- Job: even out the light behind the dot eyes of a toy robot, so that four neighbouring dots look equally bright.
- Behind it is a light box with twelve cells, each about 5.5 × 4.6 mm at the front. Their lamps stand roughly 6 to 14 mm back, because the front of the box slopes.
- In front is a black mask with 2 mm dots, four to each cell.
- It lies flat on the sloping front of the box, inside an opening 34.1 mm wide and 22.7 mm long, measured along the slope.
- A rim on the mask holds it down; the rim's height will be made to suit.
- Light should not creep sideways into the next cell.
- It carries no load and is dropped in by hand. 100,000 a year.

A flat piece with no load and a simple outline needs no mould. I cut it from milky PET film with a steel-rule die.

The thickness is a balance. The film must scatter the light of one lamp over four dots, yet a thick sheet would carry light over into the next cell. I take 0.3 mm, which is also stiff enough to lie flat and be picked up by hand.

The outline is 33.6 × 22.0 mm. That leaves 0.5 mm in the width and 0.7 mm in the length of the opening, so it drops in without care but still covers all the cells. The corners are rounded to 1 mm. The piece is the same either way up and either way round, so it can't be fitted wrongly.

The part in CadQuery (millimetres):

```python
"""Diffuser."""

from math import sqrt
import cadquery as cq

THIN = 1.2
FACE_X, FACE_Z, FACE_R, FACE_CROWN = -85.8, 42.5, 105, 200
VISOR_T, MASK_T = 1.2, 0.8
PAN_DEPTH = VISOR_T + MASK_T + 0.1
DOT_PITCH = (3.3, 2.85)
EYE_Y = 9.7
EYE_Z = 100.6
CELL_PITCH = (2 * DOT_PITCH[0], 2 * DOT_PITCH[1])  # one light cell to four dots
EYES_W, EYES_H = 2 * (EYE_Y + CELL_PITCH[0]) + THIN, 3 * CELL_PITCH[1] + THIN
DIFFUSER_T = 0.3


def face_x(y, z, depth=0):
    crown = FACE_CROWN - depth
    return FACE_X + sqrt((FACE_R - depth - crown + sqrt(crown**2 - y**2)) ** 2 - (z - FACE_Z) ** 2)


def eye_plane():
    """The front of the light box, on which the diffuser lies."""
    low, high = [cq.Vector(face_x(EYES_W / 2, z, PAN_DEPTH + 0.5), 0, z) for z in (EYE_Z - EYES_H / 2, EYE_Z + EYES_H / 2)]
    return cq.Plane(origin=(low + high) * 0.5, xDir=cq.Vector(0, 1, 0), normal=cq.Vector(0, 1, 0).cross(high - low))


film = (
    cq.Workplane("XY")
    .rect(EYES_W - 0.2, (EYES_H - 0.3) / eye_plane().zDir.x)
    .extrude(DIFFUSER_T)
    .edges("|Z")
    .fillet(1)
)

result = film
```
